A polyurethane tube, 3 mm outside and 2.1 mm inside, brings air at 0.5 MPa to a gripper's steel finger to blow wire scraps away, and this nipple, needed 400 times a year, connects the two for good. It stands in a socket 2.5 mm across and 3.2 mm deep, measured along the nipple's axis from where that axis meets the finger's side at 45°, and a 1 mm air passage continues from the socket's floor. A hand lever with a 6 mm wide slot swings past it, the tube is bent and tugged each time, the finger's tip alone is hardened, from about 4 mm beyond the socket, and the whole finger plated, both after the nipple is in place, and no more than 7 mm may stand out of the socket.

The nipple has to stay in place through heat treatment and plating, which rules out glue. It is turned from 42CrMo4 and silver brazed: a 2.4 mm shank in the 2.5 mm socket leaves 0.05 mm all round for the filler. The filler, Ag 156, starts to melt at about 620 °C, and the finger's tip is hardened at about 800 °C. So only the tip may be heated, quickly, and the joint must be kept below 600 °C.

It stands out 6 mm. The tip is 2 mm across, so the 2.1 mm tube starts easily, and a cone 2.6 mm long widens it to a sharp ridge of 3 mm. That stretches the tube's bore by about 40%, and the square step behind the ridge resists a tug. Even with the tube swollen over the ridge, it passes the lever's 6 mm slot.

A 1.2 mm bore runs right through, slightly wider than the 1 mm passage beyond, so the nipple is not the narrowest point. It leaves a 0.6 mm wall in the shank. The inner end has a small chamfer to enter the socket.

The model, in CadQuery:

```python
"""Barbed nipple. z = 0 is the end that bottoms in the finger's socket."""

import cadquery as cq

BARB_OUT = 6
BARB_D, BARB_TIP_D, BARB_RIDGE_D, BARB_CONE = 2.4, 2, 3, 2.6
BARB_BORE, BARB_EDGE = 1.2, 0.15
BARB_SEAT = 3.2

r, bore, tip = BARB_D / 2, BARB_BORE / 2, BARB_SEAT + BARB_OUT
section = [(bore, 0), (r - BARB_EDGE, 0), (r, BARB_EDGE), (r, tip - BARB_CONE), (BARB_RIDGE_D / 2, tip - BARB_CONE), (BARB_TIP_D / 2, tip), (bore, tip)]
barb = cq.Workplane("XZ").polyline(section).close().revolve(360, (0, 0), (0, 1))

result = barb
```
